- Holds a small microphone in a toy's head, so that it hears a clap and not the motors.
- Datum: the shelf that it stands on.
- Microphone: a can 6 mm across and 2.7 mm high, sound port upward. Two terminals and their thin leads come out below and leave to the rear.
- Shelf: 8.2 mm wide, with a stop in front. A rib on the other head shell closes the rear when the head is shut.
- Roof: the crown of the head, 5.2 mm above the shelf in the middle and curving down toward the corners. A slit of 3 by 0.8 mm over the microphone lets sound in.
- No load but its own weight and knocks; dry, at room temperature.
- 100,000 a year, fitted by hand without glue.

Motor noise reaches the microphone through the shell, so something soft must stand between them. Silicone does that, and a pressed block is simple to make.

The block is 8 mm square and, while empty, fits the shelf with 0.1 mm on each side. The microphone swells its sides by about as much, so it ends up snug. A square cannot turn, so the leads stay to the rear. It is 5.5 mm high, and its upper edges are chamfered by 0.9 mm to clear the curve of the crown and to lead the block under it.

The pocket is 5.68 mm across for a 6 mm can. That stretch of nearly 6% holds the microphone without glue. It is 3.6 mm deep, so 0.9 mm remains under the can for terminals and solder. A slot 5.2 mm wide and 1.1 mm high lets the leads out at the bottom.

Above the can a 1.9 mm roof with a 2 mm hole faces the slit. The rest of the roof shields the can from noise inside the head, because it is pressed against the crown: by 5.5 - 5.2 = 0.3 mm in the middle, and by more toward the corners, where the crown is lower. With a roof of only 1 mm the block would be 4.6 mm high and end 5.2 - 4.6 = 0.6 mm below the crown, and this gap would be open to the head in front and behind. Round the hole it would measure 3.14 x 2 x 0.6 = 3.8 mm², more than the slit's 3 x 0.8 = 2.4 mm², so motor noise would get in.

The part in CadQuery (millimetres):

```python
"""Mic boot."""

import cadquery as cq

BOOT = 8
BOOT_H = 5.5  # 0.3 more than the room under the crown, so that the top seals against it

# way for the leads
leads = cq.Workplane("XY").box(3, 5.2, 1.1, centered=(False, True, False)).translate((2, 0, 0))

result = (
    cq.Workplane("XY")
    .box(BOOT, BOOT, BOOT_H, centered=(True, True, False))
    .faces(">Z")
    .edges()
    .chamfer(0.9)
    .faces("<Z")
    .workplane(origin=(0, 0, 0))
    .cboreHole(2, 5.68, 3.6)  # sound hole, capsule
    .cut(leads)
)
```
